A shuttle bench has two uprights that carry the backrest and the shoulder belts. Each stands on a level steel runner, 40 mm wide, and leans back 12°. Heights are from the runner's top: a belt guide beside the post pulls it forward with 6.75 kN at 616 mm in a belt test, which it may survive bent but not broken. A gusset backs it up to 150 mm. The backrest's plywood board lies on its front face, reaches about 555 mm up, and is held by two 4.8 mm tapping screws with 9 mm heads, driven from behind, 130 mm below and 170 mm above the board's middle; the board is 500 mm long. Forty a year.

The belt test settles the section. Just above the gusset the moment is 6.75 × 466 = 3.15 kN m. I use S355 tube, 60 × 40 × 4 mm, with the 60 mm side fore and aft: 10,330 mm³ gives 305 MPa.

The screws need holes, and these make the weakest place. An 11 mm hole in the rear wall lets the head through, and 5.5 mm in the front wall lets it clamp the board. At the lower pair 2.97 kN m acts on 8,310 mm³: 357 MPa, right at the 355 MPa yield. The fully plastic moment there is about 4.0 kN m, so the post should hold with a slight set, which the test allows. It has to be proved on a sample.

The tube is sawn, 560 mm along its centreline. The foot is mitred 12° and sits flat for welding; the top is square and ends level with the board. The 40 mm width matches the runner.

CAD program (CadQuery, mm):

```python
"""Bench post. Stands on a runner and carries the backrest.

Drawn lying along x on its centreline, with its top toward +x and its front toward +y; x = 0 is at the middle of the board's length.
"""

import math
import cadquery as cq

BEAM = (40, 40, 3)
SEAT_Z = 695  # underside of the steel frame below the bench, above the ground
DECK_Z = SEAT_Z + BEAM[1]
DECK = 12
DECK_TOP = DECK_Z + DECK
BACK_LEAN, BACK_AT, BACK_H = 12, (1155, 0, 1097), 500  # the middle of the back of the backrest's board


def sin(angle):
    return math.sin(math.radians(angle))


def cos(angle):
    return math.cos(math.radians(angle))


BACK_SCREWS = (-130, 170)
RUNNER_TOP = DECK_TOP + BEAM[1]
BACK_POST = (60, 40, 4)
POST_FOOT = (RUNNER_TOP - BACK_AT[2] + BACK_POST[0] / 2 * sin(BACK_LEAN)) / cos(BACK_LEAN)
BACK_POST_HOLES = [(d, x, way) for x in BACK_SCREWS for d, way in ((11, -1), (5.5, 1))]
w, h, wall = BACK_POST
start = POST_FOOT
end = BACK_H / 2
holes = BACK_POST_HOLES
mitre = BACK_LEAN

section = cq.Workplane("YZ", origin=(start - w, 0, 0))
length = end - start + w
bore = section.rect(w - 2 * wall, h - 2 * wall).extrude(length).edges("|X").fillet(wall)
tube = section.rect(w, h).extrude(length).edges("|X").fillet(2 * wall).cut(bore)

slant = w * sin(mitre) / cos(mitre)
offcut = (
    cq.Workplane("XY")
    .polyline([(start - 2 * w, -w), (start + slant, -w), (start - slant, w), (start - 2 * w, w)])
    .close()
    .extrude(h, both=True)
)
tube = tube.cut(offcut)

for d, x, way in holes:
    drill = cq.Workplane("XZ", origin=(x, way * w / 2, 0)).circle(d / 2).extrude(way * 2 * wall)
    tube = tube.cut(drill)

result = tube
```
